Carries the three live terminals of a 380 V motor and brings in its supply cable. Origin: centre of the mounting face; X to the rear, Y up, Z outward.

- Mounting: 0.85 mm of gasket on a pad 30 mm wide; M4 threads at X ±26.5. Behind the rear thread, stator steel lies 4.95 mm under the pad.
- Through the pad: winding leads at (−8.5, 3); an M4 earth screw at (−15, −4.5), tightened from outside.
- Terminals: three brass saddles 7 mm wide, each on a 1.4 mm collar and two legs of 3 x 1.6 mm, 14.4 mm between centres. The legs reach 5 mm below the collar's foot and are staked. Lug and M3 screw stand 7.5 mm above that foot, and the screw's tip reaches 0.9 mm below it.
- Cable: M12 x 1.5 gland, entering from the rear, below the pad.
- A snap-on cover, IP44, flame-retardant. 6,000 a year.

The leads come up under the terminals, so the block is a bridge: a deck 12 mm high with a tunnel below it. The deck is 2.5 mm thick, which leaves 2.5 mm of each leg to stake. Flame-retardant PA6 is tough enough for staking and for threads.

Four bays at 10 mm pitch take the earth screw and three phases. Barriers rise 8.5 mm, 1 mm above the terminal screws. The earth bay is open down to the pad, so its lug is clamped to the metal frame.

Ears 4.3 mm thick suit an M4 x 10 screw with a 0.5 mm washer: 4.35 mm enters the pad, and the tip stays 0.6 mm off the stator.

Below the pad an open-topped box receives the cable, with the gland in a 16 mm boss. A slide cores that hole, which is then tapped. Four barbs hold the cover.

The part in CadQuery (millimetres):

```python
"""Terminal block."""

import math

import cadquery as cq

CLEAR = {4: 4.5, 5: 5.5, 6: 6.4}
BLOCK_L = 61
BLOCK_SCREW_PITCH = 53
EAR_T = 4.3
EAR_W = 22
BRIDGE_L, BRIDGE_W, DECK_H, DECK_T = 44.4, 22.4, 12, 2.5
BAY, BARRIER_T, BARRIER_H = 10, 1.2, 8.5
LID_L, LID_W, LID_H, LID_WALL, LID_PLAY, MOULD_DRAFT = 45, 26, 23, 1.6, 0.2, 0.7
BARB, BARB_W, BARB_H, CATCH_H = 0.5, 2.4, 3, 2.5
ENTRY_FRONT, ENTRY_KNEE, ENTRY_Y, ENTRY_WALL, ROOF_H, ROOF_SLOPE = -2, -14, -30.5, 1.8, 22, 15  # the cable entry under the block
GLAND_D = 12
GLAND_Y = -22
GLAND_Z = 8.5
GLAND_BOSS_W = 16
GLAND_BOSS_L = 6
STRIP_T = 1.6
STRIP_SPAN = 16
LEG_W = 3
SCREW_HOLE = 3.4
LEG_PLAY = 0.1
EARTH_DROP = 4.5
EARTH_X, *BAY_X = [(i - 1.5) * BAY for i in range(4)]  # earth, then U, V and W


def drafted(length, width, height, x=0.0, y=0.0):
    """A block on z = 0 with a mould's draft."""
    return cq.Workplane("XY", origin=(x, y, 0)).rect(length, width).extrude(height, taper=MOULD_DRAFT)


TUNNEL_X, SILL_Y = 2 * BAY - BARRIER_T / 2, ENTRY_WALL - BRIDGE_W / 2
GLAND_X = LID_L / 2 + LID_PLAY
CATCHES = [cq.Location((s * (TUNNEL_X + BRIDGE_L / 2) / 2, y, 0), (0, 0, 1), 0 if y > 0 else 180)  # at the four corners, with Y outward
           for s, y in ((-1, BRIDGE_W / 2), (1, BRIDGE_W / 2), (-1, -BRIDGE_W / 2), (1, ENTRY_Y))]


def entry_plan(grow=0.0, z=0.0):
    """The plan of the cable entry at height z, grown all round."""
    front, back, top = -BAY - BARRIER_T / 2, LID_L / 2 - LID_WALL - LID_PLAY, 1 - BRIDGE_W / 2
    plan = (
        cq.Workplane("XY", origin=(0, 0, z))
        .polyline([(front, top), (front, ENTRY_KNEE), (ENTRY_FRONT, ENTRY_Y), (back, ENTRY_Y), (back, top)])
        .close()
    )
    return plan.offset2D(grow, "intersection") if grow else plan


def entry():
    """The outside of the cable entry under its sloping roof."""
    slope = math.radians(ROOF_SLOPE)
    roof = cq.Plane(origin=(0, -LID_W / 2, ROOF_H), xDir=(1, 0, 0), normal=(0, -math.sin(slope), math.cos(slope)))
    above = cq.Workplane(roof).workplane(offset=-LID_PLAY - LID_WALL).rect(100, 100).extrude(30)
    return entry_plan().extrude(ROOF_H + 0.5, taper=MOULD_DRAFT).cut(above)


def entry_room():
    """The inside of the cable entry, widening upwards and open towards the block."""
    sections = []
    for height in (0, LID_H):
        widening = height * math.tan(math.radians(MOULD_DRAFT))
        plan = cq.Face.makeFromWires(entry_plan(widening - ENTRY_WALL, ENTRY_WALL + height).val())
        section = plan.fuse(plan.moved(cq.Location((0, 2 * ENTRY_WALL, 0)))).clean()
        sections.append(section.Faces()[0].outerWire())
    return cq.Workplane(obj=cq.Solid.makeLoft(sections, True))


def gland_boss():
    beyond = cq.Workplane("YZ", origin=(GLAND_X, GLAND_Y, GLAND_Z)).rect(50, 50).extrude(5)
    return (
        drafted(GLAND_BOSS_L + 1, GLAND_BOSS_W, GLAND_Z + GLAND_BOSS_W / 2, GLAND_X - (GLAND_BOSS_L - 1) / 2, GLAND_Y)
        .faces(">Z").edges("|X").fillet(GLAND_BOSS_W / 2 - 0.5)
        .cut(beyond)
    )


def block_tunnel():
    """The room under the deck: open at the top, and into the cable entry."""
    door_x, door_y = ENTRY_WALL - BAY - BARRIER_T / 2 + 0.1, -BRIDGE_W / 2 - 0.5
    return (
        cq.Workplane("XY")
        .polyline([(-TUNNEL_X, SILL_Y), (door_x, SILL_Y), (door_x, door_y), (TUNNEL_X - 0.6, door_y), (TUNNEL_X, SILL_Y),
                   (TUNNEL_X, LID_W), (-TUNNEL_X, LID_W)])
        .close()
        .extrude(DECK_H - DECK_T, taper=MOULD_DRAFT)
    )


tip = LID_PLAY + BARB
block = (
    entry()
    .cut(entry_room())
    .union(drafted(BLOCK_L, EAR_W, EAR_T))
    .union(drafted(BRIDGE_L, BRIDGE_W, DECK_H))
    .union(gland_boss())
    .union(drafted(BRIDGE_L / 2 - TUNNEL_X, -ENTRY_Y, DECK_H, (BRIDGE_L / 2 + TUNNEL_X) / 2, ENTRY_Y / 2))
)

barriers = (
    cq.Workplane("XY", origin=(0, 0, DECK_H))
    .rarray(BAY, BAY, 5, 1)
    .rect(BARRIER_T, BRIDGE_W - 0.5)
    .extrude(BARRIER_H, taper=MOULD_DRAFT)
)
block = block.union(barriers).cut(block_tunnel())

barb = (
    cq.Workplane("YZ")
    .polyline([(-0.3, CATCH_H), (tip, CATCH_H), (tip, CATCH_H + 0.5), (-0.3, CATCH_H + BARB_H)])
    .close()
    .extrude(BARB_W / 2, both=True)
)
for place in CATCHES:
    block = block.union(cq.Workplane(obj=barb.val().moved(place)))

ear_holes = cq.Workplane("XY").rarray(BLOCK_SCREW_PITCH, BAY, 2, 1).circle(CLEAR[4] / 2).extrude(DECK_H)
earth_slot = (
    cq.Workplane("XY", origin=(EARTH_X, -EARTH_DROP, 0))
    .rect(BAY - BARRIER_T - 0.1, 2 * EARTH_DROP)
    .extrude(DECK_H)
    .edges("|Z").fillet(1)
)
screw_holes = cq.Workplane("XY").pushPoints([(x, 0) for x in BAY_X]).circle(SCREW_HOLE / 2).extrude(DECK_H)
leg_slots = (
    cq.Workplane("XY")
    .pushPoints([(x, s * (STRIP_SPAN - STRIP_T) / 2) for x in BAY_X for s in (-1, 1)])
    .rect(LEG_W + LEG_PLAY, STRIP_T + LEG_PLAY)
    .extrude(DECK_H)
)
block = block.cut(ear_holes).cut(earth_slot).cut(screw_holes).cut(leg_slots)

boss_cores = (  # cores the boss's corners out
    cq.Workplane("XY")
    .pushPoints([(GLAND_X - GLAND_BOSS_L / 2, GLAND_Y + s * (GLAND_D - 1) / 2) for s in (-1, 1)])
    .rect(3, 3)
    .extrude(2.5)
)
gland_hole = cq.Workplane("YZ", origin=(GLAND_X, GLAND_Y, GLAND_Z)).circle(GLAND_D / 2).extrude(-(GLAND_BOSS_L + 0.5))

result = block.cut(boss_cores).cut(gland_hole)
```
